We need the front of a small operator box: the part that carries screen and buttons and closes the box above and below. Twelve a year, painted.

The rest of the box is a folded shell, a back and two sides, 80 mm deep and 150 mm high. Its sides are 180 mm apart inside and will be trimmed to your profile. The inside bends at its back have a 2 mm radius.

The box stands on a post, its underside 966 mm above the floor, and is read by someone standing. The post's flange is centred under the box: three M4 screws evenly spaced on a 55 mm circle, one of them straight towards the box's back, and leads coming up through a 26 mm bore.

The touch panel is 140 x 92 mm, needs a 128 x 80 mm cut-out and 24 mm behind, and snaps behind a 2 mm wall. Two push buttons, heads up to 26 mm across, need 16.2 mm holes and 26 mm behind.

The snap-in panel asks for a 2 mm wall, so I make floor, front, slope and roof from one strip of 2 mm DC01, 180 mm wide, laser-cut and folded four-sided. It then needs welding only to the shell.

The screen is well below eye level, so its face leans back by 20 degrees. From a 40 mm upright front, the slope runs 117 mm up to the roof. The 92 mm panel leaves about 12 mm above and below it, clear of the bends.

The buttons go in the upright front, 21 mm above the box's underside and 55 mm either side of the middle. There they are apart from each other and below the screen.

In the floor are three 4.5 mm holes for the flange's screws and a 24 mm hole for the leads. Floor and roof reach to 0.2 mm from the inside of the shell's back, and 2 mm is cut off their rear corners at 45 degrees to clear the shell's inside bends. With square corners they would have to stop 2 mm short of the back, and a slot of that width would stay open along it above and below.

CAD program (CadQuery, mm):

```python
"""Box console.

The origin is the middle of the box's underside, with z up. The box's front faces +y.
"""

import math
import cadquery as cq

CLEARANCE = {3: 3.4, 4: 4.5, 5: 5.5, 6: 6.6, 8: 9}
PANEL_T = 2
SCREW_D, SCREW_CIRCLE, SCREW_COUNT, SCREW_START = 4, 55, 3, 30
BOX_W, BOX_D, BOX_H, BOX_KNEE, BOX_LEAN, BOX_EYE = 184, 80, 150, 40, 20, 24
BOX_BROW = BOX_D / 2 - (BOX_H - BOX_KNEE) * math.tan(math.radians(BOX_LEAN))
SHELL_GAP, CORNER_CUT = 0.2, 2  # floor and roof end just before the shell's back; their cut corners clear its inside bends
BOX_REAR = PANEL_T + SHELL_GAP - BOX_D / 2
SCREEN_AT = cq.Plane(
    origin=(0, (BOX_D / 2 + BOX_BROW) / 2, (BOX_KNEE + BOX_H) / 2),
    xDir=(-1, 0, 0),
    normal=(0, math.cos(math.radians(BOX_LEAN)), math.sin(math.radians(BOX_LEAN))),
)
SCREEN_CUTOUT = (128, 80)
BUTTON_PLACES = [(x, 21) for x in (55, -55)]
BUTTON_HOLE = 16.2


def console_side(rear):
    """The corners of the console's side, in y and z."""
    return [(rear, 0), (BOX_D / 2, 0), (BOX_D / 2, BOX_KNEE), (BOX_BROW, BOX_H), (rear, BOX_H)]


# The inside runs out past the rear, which leaves the back and both ends open
inside = (
    cq.Workplane("YZ")
    .polyline(console_side(BOX_REAR - 2 * PANEL_T))
    .close()
    .offset2D(-PANEL_T, "intersection")
    .extrude(BOX_W, both=True)
    .edges("|X and (not <Y)")
    .fillet(PANEL_T)
)

console = (
    cq.Workplane("YZ")
    .polyline(console_side(BOX_REAR))
    .close()
    .extrude(BOX_W / 2 - PANEL_T, both=True)
    .edges("|X and (not <Y)")
    .fillet(2 * PANEL_T)
    .cut(inside)
    .edges("|Z and <Y")
    .chamfer(CORNER_CUT)
)

# Eye and screw holes in the floor
console = (
    console.copyWorkplane(cq.Workplane("XY"))
    .circle(BOX_EYE / 2)
    .polarArray(SCREW_CIRCLE / 2, SCREW_START, 360, SCREW_COUNT)
    .circle(CLEARANCE[SCREW_D] / 2)
    .cutBlind(PANEL_T)
)

# Button holes in the front
console = (
    console.copyWorkplane(cq.Workplane("XZ", origin=(0, BOX_D / 2, 0)))
    .pushPoints(BUTTON_PLACES)
    .circle(BUTTON_HOLE / 2)
    .cutBlind(PANEL_T)
)

# Screen cutout in the slope
result = console.cut(cq.Workplane(SCREEN_AT).box(*SCREEN_CUTOUT, 3 * PANEL_T))
```
